Between a motor's flat side and the steel terminal box screwed to it, this piece keeps out coolant and protects the leads where they pass through. Taking the 9 mm lead hole as datum, M4 screws pass 18 mm to the left and right of it, and a third is 31 mm below the right-hand one; each runs in a steel spacer 7 mm across and 3 mm long that sets the gap and must stay put while the box is fitted. The motor's wall is 8.5 mm thick at the hole and the box's floor 1.2 mm, the lead bundle is 4 mm thick, and 4,000 are needed a year.

Three jobs meet here: sealing the gap, lining the lead hole and holding loose spacers. One moulded nitrile piece can do all three, and it stands up to coolant.

The pad is 22 x 48 mm and 3.6 mm thick. The spacers stop the box at 3 mm, a squeeze of 17%. The rubber's holes hold them in place during assembly. At 7 mm, the same as the spacers, they would have no grip: with a moulding tolerance of about 0.2 mm, some spacers would drop out. All three holes are therefore 6.5 mm, so that the rubber always stretches round the steel, by 0.3 mm at the least.

A 9 mm sleeve with a 4 mm bore runs 9.5 mm into the motor and just past the box's floor, so no lead touches a metal edge.

Filling the area out to the third screw would only add rubber to squeeze. An 11 mm eye seals it instead, on a strap 4 mm wide. The strap is only 1.2 mm thick, so it is never squeezed and adds no load.

The part in build123d (millimetres):

```python
"""Box seat. From the lead hole x points up the motor's flat side, y to the left and z out toward the box; z = 0 is the motor's face."""

from build123d import *

LEAD_HOLE = 9
LEAD_BUNDLE = 4
BOX_SCREW_Y = 18
FOOT_AT = (-31, -BOX_SCREW_Y)
SHEET_T = 1.21
SEAT_T, SEAT_SET = 3.6, 3  # the rubber seat under the box, free and squeezed
SPACER_D = 7
SPACER_GRIP = 0.5  # the holes are this much smaller than the spacers, so that the rubber holds them
UP = (Align.CENTER, Align.CENTER, Align.MIN)


def turned(*points, arc=360):
    """A solid of revolution about z through (r, z) or (r, z, corner radius)."""
    with BuildPart() as solid:
        with BuildSketch(Plane.XZ) as section:
            Polygon(*[p[:2] for p in points], align=None)
            for r, z, radius in (p for p in points if len(p) == 3):
                fillet(section.vertices().sort_by_distance((r, z))[0], radius)
        revolve(axis=Axis.Z, revolution_arc=arc)
    return solid.part


def ring(bore, outside, z0, z1):
    return turned((bore / 2, z0), (outside / 2, z0), (outside / 2, z1), (bore / 2, z1))


with BuildPart() as seat:
    with BuildSketch():
        with Locations((2, 0)):
            RectangleRounded(22, 2 * BOX_SCREW_Y + 12, 3)
        with Locations(FOOT_AT):  # an eye on a thin strap surrounds the third spacer and seals its screw
            Circle(SPACER_D / 2 + 2)
    extrude(amount=SEAT_T)
    with Locations((FOOT_AT[0] / 2, FOOT_AT[1])):
        Box(-FOOT_AT[0], 4, 1.2, align=UP)
    add(ring(0, LEAD_HOLE, -9.5, SEAT_SET + SHEET_T + 0.5))  # the leads' grommet lines the whole wall
    Hole(LEAD_BUNDLE / 2)
    with Locations((0, BOX_SCREW_Y), (0, -BOX_SCREW_Y), FOOT_AT):
        Hole((SPACER_D - SPACER_GRIP) / 2)

result = seat.part
```
